- Fixes a clamp's arm on its shaft without play, and keeps it from sliding off.
- The shaft ends in a hexagon, slit 11 mm deep, inside the arm's socket. The play to take up is 0.016 to 0.085 mm across the flats.
- Datum: the shaft's end face. Into the shaft there is a cone seat, 14.8 mm wide at the face, narrowing by 10 degrees a side for 8.5 mm; then a 10.5 mm clearance hole to 14 mm; then M10 thread to 27 mm.
- The arm has a 36 mm round pocket around the shaft's end. Its floor is 0.2 mm outside the shaft's end, and the arm's outer face 2.5 mm outside. Nothing may stand proud of that face.
- Tightened to 45 N m with an 8 mm hexagon key and threadlocker.
- Weld spatter and shocks at every stroke. 1,500 a year.

The screw must wedge first and retain second. Its cone matches the seat's 10 degrees a side and is 8 mm long. It is 15.06 mm wide at the flange, so it bears before the flange does and spreads the slit hexagon. I estimate that 45 N m opens it by about 0.06 mm, more than the mean play but less than the largest; this needs a test.

The flange is 35 mm wide and 1.6 mm thick. Where the hexagon opens by 0.06 mm, it rests 0.5 mm off the shaft's end and 0.3 mm off the pocket's floor, with its outer side 0.4 mm inside the arm's outer face. It only catches the arm if the grip ever slips.

That 0.4 mm is needed. At the smallest play the arm stops the hexagon after little more than 0.016 mm, and the cone then stays up to 0.044 / (2 tan 10°) = 0.12 mm further out. A 2 mm flange, flush at 0.06 mm, would then stand proud of the arm by as much, which is not allowed. The 1.6 mm flange stays inside, with 0.28 mm left for the tolerances of cone, seat and pocket.

Behind the cone, an 8 mm neck, 3 mm long, gives the thread a runout. The M10 tip reaches 24.5 mm into the shaft, which is 10.5 mm of thread.

The key's socket is 6 mm deep and lies inside the flange and the thick cone, clear of the neck. The screw is turned from 42CrMo4, broached, then hardened and tempered.

The model, in CadQuery:

```python
"""Arm screw. Its cone seats first and spreads the slit hexagon in the arm.

z = 0 is the flange's face toward the shaft, 0.5 mm outside the shaft's end face; z points into the shaft.
"""

from math import cos, radians, tan
import cadquery as cq

DRILL_POINT = 140
LEAD = 0.5  # lead-in chamfer
CONE_D = 15
CONE_ANGLE = 10
CONE_L = 8
# The flange is thin enough to stay inside the arm's face where a tight socket stops the cone further out
ARM_SCREW_M, ARM_SCREW_L, ARM_SCREW_HEAD_D, ARM_SCREW_HEAD_T, ARM_SCREW_AF = 10, 25, 35, 1.6, 8


def cone_d(depth):
    """Diameter of the arm screw's cone, above its flange."""
    return CONE_D - 2 * depth * tan(radians(CONE_ANGLE))


ARM_SCREW_NECK, ARM_SCREW_RELIEF, ARM_SCREW_SOCKET = 8, 3, 6
ARM_SCREW_SPREAD = 0.06

thread = CONE_L + ARM_SCREW_RELIEF
drilled = ARM_SCREW_SOCKET + 1 - ARM_SCREW_HEAD_T
tip = ARM_SCREW_AF / 2 / tan(radians(DRILL_POINT / 2))

# Half a section through the z axis, from (diameter, z)
points = [
    # drilled hole with its point and 90 degree mouth
    (0, drilled + tip), (ARM_SCREW_AF, drilled), (ARM_SCREW_AF, LEAD - ARM_SCREW_HEAD_T),
    (ARM_SCREW_AF + 2 * LEAD, -ARM_SCREW_HEAD_T),
    # flange, cone, neck and thread
    (ARM_SCREW_HEAD_D - 2 * LEAD, -ARM_SCREW_HEAD_T), (ARM_SCREW_HEAD_D, LEAD - ARM_SCREW_HEAD_T),
    (ARM_SCREW_HEAD_D, 0), (cone_d(0) + ARM_SCREW_SPREAD, 0), (cone_d(CONE_L) + ARM_SCREW_SPREAD, CONE_L),
    (ARM_SCREW_NECK, CONE_L), (ARM_SCREW_NECK, thread), (ARM_SCREW_M, thread), (ARM_SCREW_M, ARM_SCREW_L - 1),
    (ARM_SCREW_M - 2, ARM_SCREW_L), (0, ARM_SCREW_L),
]

socket = (
    cq.Workplane("XY", origin=(0, 0, -ARM_SCREW_HEAD_T))
    .polygon(6, (ARM_SCREW_AF + 0.1) / cos(radians(30)))
    .extrude(ARM_SCREW_SOCKET)
)

result = (
    cq.Workplane("XZ")
    .polyline([(d / 2, z) for d, z in points])
    .close()
    .revolve(360, (0, 0), (0, 1))
    .cut(socket)
)
```
